This piece carries a track's rear idler and moves in the side beam to tension the track. Datum: the idler's axis in mid-position; travel 25 mm forward, 35 mm back.
- Beam: inside 70 mm high, 40 mm wide, corners up to R5; centre line 94 mm above, mouth 162 mm ahead.
- A lock nut in the beam ends 302 mm ahead.
- Push rod on the beam's centre line: 16 mm, round nose ending 198 mm ahead. A 5 mm pin crosses it horizontally 205 mm ahead; it only stops rotation and must carry no thrust.
- Axle boss: 40 mm round, crosswise at the datum.
- Guide teeth sweep round the axis at 55 mm radius, above, behind and below.
- Loads at the axle: 7.3 kN up, or 18 kN forward.
- Mud; 200 a year.

The axle lies 94 mm below the beam, so the part is a crank. I flame-cut it from 40 mm S355 plate and mill the shank to 68 × 38 mm, which leaves 2 mm of play in height and in width. Its long edges have 4 mm chamfers to clear the tube's corners.

The front end stops 277 mm ahead of the axle, just short of the lock nut with the idler fully forward. Right out, 80 mm of shank stays in the beam. The weakest section is the neck of the crank, 39 mm across: 18 kN × 63 mm = 1.1 kN m, about 110 MPa.

The rod pushes at the bottom of a 20 mm hole, 75 mm deep. This is loose round the rod, so the slider can rock without bending it. The cross hole is 7 mm for the 5 mm pin, which therefore takes no thrust. The head is rounded to stay inside the teeth's 55 mm sweep, and a 40.2 mm hole takes the boss.

The model, in build123d:

```python
"""Idler slider. Its shank is milled to slide in the beam, and the four long edges are chamfered, to clear the corners inside."""

import math
from build123d import *

TRACK_PITCH = 52.5
TRACK_CORES = 66
BELT_T = 26
LUG_H = 22
WHEEL_R, CARRIER_R, DRUM_R = 90, 70, 88
AXLE_Z = LUG_H + BELT_T + WHEEL_R
FRONT_X = 167
CARRIER_X, CARRIER_Z = (522, 1136), 313
DRIVE_Z = 286
SPROCKET_TEETH = 12
CORD_DEPTH = SPROCKET_TEETH * TRACK_PITCH / math.tau - DRUM_R  # the cords run on the sprocket's pitch circle
BOSS_HOLE = 40.2
BEAM_H = 80
BEAM_X1 = 1200
BEAM_Z0 = 192
BEAM_Z = BEAM_Z0 + BEAM_H / 2
ANCHOR_X = 1018
ANCHOR_T = 12
ROD_NUT_H = 14.8
TENSION_RANGE = (-25, 35)
ROD_SEAT = 75
ROD_SEAT_D = 20
ROD_PIN_HOLE = 7
ROD_PIN_DEPTH = 72
SLIDER_Z = 2 * ROD_NUT_H - TENSION_RANGE[0] + 0.1
SLIDER_X0, SLIDER_H, SLIDER_T, SLIDER_ARM_R = ANCHOR_X + ANCHOR_T + SLIDER_Z, 68, 40, 46
SHANK_T, SLIDER_CHAMFER = 38, 4  # the slider's shank has 2 of play in the tube, and clears its inside corners up to R5.6
SHANK_STEP = (SLIDER_T - SHANK_T) / 2


def bearing_of(a, b):
    """The direction from a to b, in degrees."""
    return math.degrees(math.atan2(b[1] - a[1], b[0] - a[0]))


def path_circles(idler_x):
    """(x, z, radius) of what the track runs on, counter-clockwise."""
    return [(0, DRIVE_Z, DRUM_R), (FRONT_X, AXLE_Z, WHEEL_R), (idler_x, AXLE_Z, WHEEL_R), *[(x, CARRIER_Z, CARRIER_R) for x in CARRIER_X[::-1]]]


def path_runs(idler_x):
    """For each circle: itself, the outward angle at which the track meets it, the angle that it wraps, and the straight that follows."""
    circles, leaves = path_circles(idler_x), []
    for a, b in zip(circles, circles[1:] + circles[:1]):
        span = math.dist(a[:2], b[:2])
        leaves.append((bearing_of(a, b) - math.degrees(math.acos((a[2] - b[2]) / span)), math.sqrt(span ** 2 - (a[2] - b[2]) ** 2)))
    return [(c, leaves[i - 1][0], (leaves[i][0] - leaves[i - 1][0]) % 360, leaves[i][1]) for i, c in enumerate(circles)]


def cord_length(idler_x):
    return sum(math.radians(wrap) * (c[2] + CORD_DEPTH) + straight for c, _, wrap, straight in path_runs(idler_x))


IDLER_X = 1365
for _ in range(8):  # the tensioner sets the idler back until the track is taut
    IDLER_X += (TRACK_CORES * TRACK_PITCH - cord_length(IDLER_X)) / 1.8


def C(size):
    return chamfer, size


def R(size):
    return fillet, size


def outline(*corners, plane=Plane.XY):
    """A polygon whose corners may carry a chamfer C(...) or a radius R(...)."""
    points = [c[:2] for c in corners]
    if sum(a[0] * b[1] - b[0] * a[1] for a, b in zip(points, points[1:] + points[:1])) < 0:
        points.reverse()
    with BuildSketch(plane) as sketch:
        Polygon(*points, align=None)
        for x, y, (ease, size) in (c for c in corners if len(c) == 3):
            ease(sketch.vertices().sort_by_distance((x, y, 0))[0], size)
    return sketch.sketch


def section(*corners):
    """Half the section of a round piece, as (radius, z)."""
    return outline(*corners, plane=Plane.XZ)


def vee(depth, length):
    """The cut of a 90 degree chamfer mill whose point runs that far below z = 0, from the origin along +x."""
    over = 0.1
    with BuildPart() as cut:
        extrude(outline((0, -depth), (depth + over, over), (-depth - over, over), plane=Plane.YZ), length)
        revolve(outline((0, -depth), (depth + over, over), (0, over), plane=Plane.YZ), Axis.Z, 180)
    return cut.part


def drilled(d, length):
    """A drilled hole up from z = 0, with the drill's point below."""
    with BuildPart() as hole:
        revolve(section((0, -0.3 * d), (d / 2, 0), (d / 2, length), (0, length)), Axis.Z)
    return hole.part


CRANK_X = BEAM_X1 + 1 - TENSION_RANGE[0] - IDLER_X  # the end of the shank that enters the beam


def slider_outline():
    """The idler's crank, about its axle."""
    x0, mid, r, half = SLIDER_X0 - IDLER_X, BEAM_Z - AXLE_Z, SLIDER_ARM_R, SLIDER_H / 2
    with BuildSketch() as sketch:
        add(outline((x0, mid + half, C(3)), (x0, mid - half, C(3)), (CRANK_X + 8, mid - half, R(8)), (CRANK_X + 8, 0, R(30)), (CRANK_X + 58, -r + 14, R(40)),
                    (r - 10, -r + 14, R(30)), (r - 10, r + 4, R(40)), (CRANK_X + 52, r + 4, R(10)), (CRANK_X + 18, mid + half, R(25))))
    return sketch.sketch


shank = CRANK_X - SLIDER_X0 + IDLER_X + 1
edge = vee(SHANK_STEP + SLIDER_CHAMFER + 1, shank)
with BuildPart() as slider:
    extrude(slider_outline(), SLIDER_T / 2, both=True)
    with Locations(*[(CRANK_X - shank / 2, BEAM_Z - AXLE_Z, way * SLIDER_T / 2) for way in (-1, 1)]):
        Box(shank, BEAM_H, 2 * SHANK_STEP, mode=Mode.SUBTRACT)
    add([Pos(CRANK_X, BEAM_Z - AXLE_Z + side * (SLIDER_H / 2 + 1), way * SLIDER_T / 2) * Rot(90 - 90 * way, 0, 180) * edge for side in (-1, 1) for way in (-1, 1)], mode=Mode.SUBTRACT)
    Hole(BOSS_HOLE / 2)
    with Locations((SLIDER_X0 - IDLER_X + ROD_SEAT, BEAM_Z - AXLE_Z, 0)):  # the rod's seat
        add(drilled(ROD_SEAT_D, ROD_SEAT), rotation=(0, -90, 0), mode=Mode.SUBTRACT)
    with Locations((SLIDER_X0 - IDLER_X + ROD_PIN_DEPTH, BEAM_Z - AXLE_Z, 0)):
        Hole(ROD_PIN_HOLE / 2)

result = slider.part
```
